- Holds a linear ball bush upright on the base of a robot's lift, and stops the lift at the top. Heights run from the base's top face.
- Base: 14.5 mm steel with a 38 mm bore, and four M6 screws from below on a 52 mm circle.
- Bush: 40 mm body reaching 51 mm down, and a 62 mm flange, 8 mm thick, held by four M5 screws on a 51 mm circle. The flange must seat at 148 mm.
- A 25 mm shaft slides in the bush. Its lower end moves between 7.5 and 87.5 mm, and carries a hardened washer, 28 mm across and 4 mm thick, on a screw.
- Upward travel must end 0.5 mm past the top position. A runaway drive pulls with 6.6 kN there.
- Side load at the bush: 1.3 kN.
- Room: 36 mm round the axis. Dry, indoors. 600 a year.

Everything here lies on one axis, so I turn it from drawn bar. Aluminium 6061-T6 is stiff enough: 1.3 kN at 148 mm puts only about 9 MPa into the foot of a 62 mm column with a 32 mm bore. The outside matches the bush's flange and stays inside the 36 mm radius.

A spigot 4 mm long centres the column in the base. The 40 mm seat is 54 mm deep, so the bush's body ends 3 mm clear of its bottom.

The stop is a collar left between seat and lower bore, 6 mm thick, with its underside at 88 mm. Its 26 mm hole passes the shaft with 0.5 mm all round but catches the 28 mm washer. At 6.6 kN the ring of contact, 85 mm², sees 78 MPa. The 32 mm bore below leaves the washer 2 mm all round.

The M6 and M5 threads are 15 mm deep, because aluminium needs more engagement than steel. They are drilled and tapped in a jig after two chuckings.

CAD program (FreeCAD, mm):

```python
"""Guide column."""

import math
import FreeCAD as App
import Part
from FreeCAD import Vector

BASE_Z = 28
RIB_T = 10
FLOOR = BASE_Z + RIB_T
RAIL_H = 35.5
PITCH = {3: 0.5, 4: 0.7, 5: 0.8, 6: 1, 8: 1.25, 10: 1.5}
OVERRUN = 0.5
PLATE_T = 14.5
BED_Z = FLOOR + RAIL_H
BED_TOP = BED_Z + PLATE_T
LIFT_PLATE_Z = 244.5
SLEEVE_D = 40
SLEEVE_FLANGE = 62
SLEEVE_T = 8
SLEEVE_BOLTS = 51
COLUMN_L, COLUMN_PILOT, COLUMN_BOLTS = LIFT_PLATE_Z - OVERRUN - SLEEVE_T - BED_TOP, 38, 52
COLUMN_OUT = [(COLUMN_PILOT - 0.04, -4, 0.5), (COLUMN_PILOT - 0.04, 0), (SLEEVE_FLANGE, 0, 0.5), (SLEEVE_FLANGE, COLUMN_L, 0.5)]
COLUMN_SEAT, COLUMN_STOP = 54, 60  # depth of the bush's seat, and of the collar that ends the stroke
COLUMN_IN = [(32, -4, 0.5), (32, COLUMN_L - COLUMN_STOP), (26, COLUMN_L - COLUMN_STOP), (26, COLUMN_L - COLUMN_SEAT), (SLEEVE_D, COLUMN_L - COLUMN_SEAT), (SLEEVE_D, COLUMN_L, 0.5)]
UP = Vector(0, 0, 1)
DOWN = Vector(0, 0, -1)


def polar(r, angle):
    return r * math.cos(math.radians(angle)), r * math.sin(math.radians(angle))


def circle_of(d, angles=(45, 135, 225, 315)):
    return [polar(d / 2, a) for a in angles]


def spots(points, z=0):
    """Places on a face at height z."""
    return [Vector(x, y, z) for x, y in points]


def profile(outside, inside):
    """Half section of a turned piece, from rows of (diameter, z, chamfer), bottom to top."""
    rows = [*outside, *inside[::-1]]
    corners = [Vector(row[0] / 2, 0, row[1]) for row in rows]
    points = []
    for k, (row, corner) in enumerate(zip(rows, corners)):
        if len(row) > 2:
            for n in (corners[k - 1], corners[(k + 1) % len(rows)]):
                points.append(corner + (n - corner).normalize() * row[2])
        else:
            points.append(corner)
    return Part.Face(Part.makePolygon(points + points[:1]))


def tapped(shape, places, d, depth, direction):
    """Blind threads; the tap drill goes three pitches deeper."""
    core, deep = d - PITCH[d], depth + 3 * PITCH[d]
    for p in places:
        shape = shape.cut(Part.makeCylinder(d / 2, depth, p, direction))
        shape = shape.cut(Part.makeCylinder(core / 2, deep, p, direction))
        shape = shape.cut(Part.makeCone(core / 2, 0, 0.3 * core, p + direction * deep, direction))
    return shape


column = profile(COLUMN_OUT, COLUMN_IN).revolve(Vector(0, 0, 0), UP, 360)
column = tapped(column, spots(circle_of(COLUMN_BOLTS)), 6, 15, UP)
column = tapped(column, spots(circle_of(SLEEVE_BOLTS), COLUMN_L), 5, 15, DOWN)

result = column.removeSplitter()
Part.show(result)
```
